Each of the two driven wheels of an indoor robot needs a rigid core between its hub and a soft tyre. Datum: the wheel's axis and its middle plane.

- Tyre: soft plastic, 100 mm across and 20 mm wide. It must not creep sideways off the core.
- Hub: a 38 mm flange whose face lies 1.5 mm inboard of the middle plane, with a 16 mm pilot that stands 3 mm out of it and four M4 threads on a 28 mm circle.
- Load: 27 N in running, about 60 N in a blow, and 1.2 N m of peak torque. The robot crosses 10 mm sills.
- 4,000 a year.

At 4,000 a year the core is injection-moulded, and the tyre can then be moulded straight onto it. PA6 with 30% glass is stiff enough for sills and stands the heat of the second shot.

A 3 mm web fills the pilot's length and lies on the middle plane, so the load doesn't twist it. The rim is 88 mm across at its middle and tapers by 0.2 mm to each side for release. A ridge 2 mm high and 3 mm wide runs round it and keys the tyre sideways.

Eight ribs on each face, 2 mm thick, brace the rim. They stop 22.5 mm from the axis, which clears the hub's flange by 3.5. The four 4.5 mm holes share the torque: 1.2 N m on a radius of 14 mm is 21 N a screw.

The model, in FreeCAD:

```python
"""Wheel."""

import math

import FreeCAD as App
import Part
from FreeCAD import Vector

M4_HOLE = 4.5
WHEEL_W = 20
WHEEL_RIM_R, WHEEL_WEB, WHEEL_RIDGE, WHEEL_RIBS, WHEEL_RIB_L = 44, 3, 2, 8, 20
HUB_PILOT_D = 16
HUB_PCD = 28
SIDES = (1, -1)


def wheel_rim(hand):
    """Half of the rim's outside, from the ridge that keys the tyre to the side of the wheel."""
    return [(WHEEL_RIM_R + WHEEL_RIDGE, hand * WHEEL_WEB / 2), (WHEEL_RIM_R, hand * WHEEL_WEB / 2), (WHEEL_RIM_R - 0.2, hand * WHEEL_W / 2)]


half = lambda hand: [*wheel_rim(hand), (WHEEL_RIM_R - 2.7, hand * WHEEL_W / 2), (WHEEL_RIM_R - 2.9, hand * WHEEL_WEB / 2), (HUB_PILOT_D / 2 + 0.1, hand * WHEEL_WEB / 2)]
section = [Vector(x, 0, z) for x, z in half(1) + half(-1)[::-1]]
wheel = Part.Face(Part.makePolygon(section + section[:1])).revolve(Vector(0, 0, 0), Vector(0, 0, 1), 360)

# the corners between the web and the inside of the rim
corners = [e for e in wheel.Edges if isinstance(e.Curve, Part.Circle) and abs(e.Curve.Radius - (WHEEL_RIM_R - 2.9)) < 0.01]
wheel = wheel.makeFillet(1, corners)

# ribs with 1 degree of draft, drawn along y and then turned to either side of the web
rib_h = 8
draft = rib_h * math.tan(math.radians(1))
x_max = WHEEL_RIM_R - 1.5
x_min = x_max - WHEEL_RIB_L
rib = Part.makeWedge(
    x_min, WHEEL_WEB / 2, -1, -1 + draft, x_min + draft,
    x_max, WHEEL_WEB / 2 + rib_h, 1, 1 - draft, x_max - draft,
)
ribs = []
for hand in SIDES:
    side_rib = rib.rotated(Vector(0, 0, 0), Vector(1, 0, 0), hand * 90)
    for i in range(WHEEL_RIBS):
        ribs.append(side_rib.rotated(Vector(0, 0, 0), Vector(0, 0, 1), i * 360 / WHEEL_RIBS))
wheel = wheel.multiFuse(ribs).removeSplitter()

for i in range(4):
    angle = math.radians(45 + i * 90)
    position = Vector(HUB_PCD / 2 * math.cos(angle), HUB_PCD / 2 * math.sin(angle), -WHEEL_W / 2)
    wheel = wheel.cut(Part.makeCylinder(M4_HOLE / 2, WHEEL_W, position))

result = wheel
Part.show(result)
```
